- Keeps a laser mirror, 25 mm in diameter and 3 mm thick, against the floor of its cell, and comes out for a mirror change.
- Datum: the cell's front face.
- Cell: internal thread M26 x 1, 4.2 mm deep. The mirror's face lies 3.5 mm below the front.
- The beam, up to 8 mm in diameter, strikes the middle of the mirror at 45 degrees and leaves at 45 degrees. Neither path may be clipped.
- The cell tilts close in front of a fixed body, so nothing may stand out more than 0.3 mm.
- Load: the mirror's 15 g and the clamping force.
- Smoke, some warmth from stray beam.
- 900 a year.

At 45 degrees the ring's thickness shades the mirror as much as its bore does. The ring fills the cell's 3.5 mm exactly and ends flush. With a 22.5 mm bore it passes a beam of √2 x (11.25 - 3.5) = 11 mm, which leaves 1.5 mm round the 8 mm beam.

The bore still overlaps the mirror by 1.25 mm all round. A thinner ring would pass more light but have fewer threads; 3.5 mm gives about three turns of M26 x 1.

Two slots, 2.2 mm wide and 0.8 mm deep, cross the front face, so a flat key turns the ring without raising anything above it. Both ends of the thread have a 0.4 mm lead-in. The ring is turned and threaded from 6061 bar, its slots are milled, and it is anodised.

The model, in CadQuery:

```python
"""Mirror ring. Its front face, flush with the cell's, is at z = 0; z runs in toward the mirror."""

import cadquery as cq

LEAD_IN = 0.4
MIRROR_CLEAR = 22.5
MIRROR_THREAD = 26
MIRROR_RING_T = 3.5
KEY_SLOT_W, KEY_SLOT_DEEP = 2.2, 0.8  # across the front face, for a flat key

thread = MIRROR_THREAD
bore = MIRROR_CLEAR
thick = MIRROR_RING_T

rim = thread / 2
ring = (
    cq.Workplane("XZ")
    .polyline([(bore / 2, 0), (rim - LEAD_IN, 0), (rim, LEAD_IN), (rim, thick - LEAD_IN), (rim - LEAD_IN, thick), (bore / 2, thick)])
    .close()
    .revolve(360, (0, 0, 0), (0, 1, 0))
)
key_slot = cq.Workplane("XY").box(thread + 1, KEY_SLOT_W, KEY_SLOT_DEEP, centered=(True, True, False))

result = ring.cut(key_slot)
```
